Three push buttons of a toy remote, 600,000 pieces a year, each pass a thumb's press through the case to a switch on the board below. Heights are from the board's top, on the switch's axis. The switch body is 6 mm square and 3.5 mm high; its plunger is 3.5 mm across with a 2.9 mm flat end at 9.5 mm, and moves 0.25 mm at 1.6 N. The case's panel lies from 6.9 to 8.5 mm and has a 7.2 mm hole; the next button is 11 mm away. The button must not fall out when the remote is turned over, may stand a little off centre on its switch, and has to bear a 30 N thumb.

Panel and switch are on different parts, so their axes never quite agree. I let the panel guide the button and let it float on the switch: it is 6.7 mm across in the 7.2 mm hole, and its socket is 4.0 mm wide at the floor for the 3.5 mm plunger.

The socket's floor rests on the plunger at 9.5 mm. Above it are 1.2 mm of ABS, and a 30 N press gives 30 / 6.6 = 4.5 MPa on the plunger's flat end. The top stands 2.2 mm above the panel, with a rounded edge.

A flange of 8.6 mm traps the button under the panel. It is 1 mm thick and has 0.5 mm of air above it, and 1.9 mm below it to the switch body, so it never stops the stroke. Being round, the button can go in at any angle. It parts at the flange and leaves a plain two-part mould. The ABS shrinks on to the socket's core, and a wall without draft would drag on it over 3.7 mm. So the wall opens by 1° a side, from 4.0 mm wide at the floor to 4.13 mm where the lead-in starts.

The model, in CadQuery:

```python
"""Button. z = 0 lies 21.5 mm below the board's top, which is at REMOTE_TOP."""

import math
import cadquery as cq

REMOTE_TOP = 21.5
BUTTON_D = 6.7
BUTTON_TOP = 32.2
FLANGE_D = 8.6
FLANGE_Z = 26.9
FLANGE_T = 1
PLUNGER_PLAY = 0.25  # a button floats on its switch and is guided by the panel
TACT_H = 9.5
TACT_D = 3.5
DRAFT = 1  # degrees a side, on the socket's wall


def round_off(profile, corners, radius):
    """Rounds those corners of the sketch in hand."""
    for x, y in corners:
        profile.vertices(cq.selectors.NearestToPointSelector((x, y, 0))).fillet(radius).reset()


bore, r = TACT_D / 2 + PLUNGER_PLAY, BUTTON_D / 2
shoulder, socket, brow = (r + 0.04, FLANGE_Z + FLANGE_T), (bore, REMOTE_TOP + TACT_H), (r - 0.04, BUTTON_TOP)
mouth = (bore + (socket[1] - FLANGE_Z - 0.4) * math.tan(math.radians(DRAFT)), FLANGE_Z + 0.4)  # where the lead-in starts

profile = cq.Sketch().polygon([
    (bore + 0.3, FLANGE_Z),
    (FLANGE_D / 2, FLANGE_Z),
    (FLANGE_D / 2 - 0.05, FLANGE_Z + FLANGE_T),
    shoulder,
    brow,
    (0, BUTTON_TOP),
    (0, socket[1]),
    socket,
    mouth,
    (bore + 0.3, FLANGE_Z),
]).reset()
round_off(profile, [shoulder, socket], 0.3)
round_off(profile, [brow], 0.6)

result = cq.Workplane("XZ").placeSketch(profile).revolve(360, (0, 0, 0), (0, 1, 0))
```
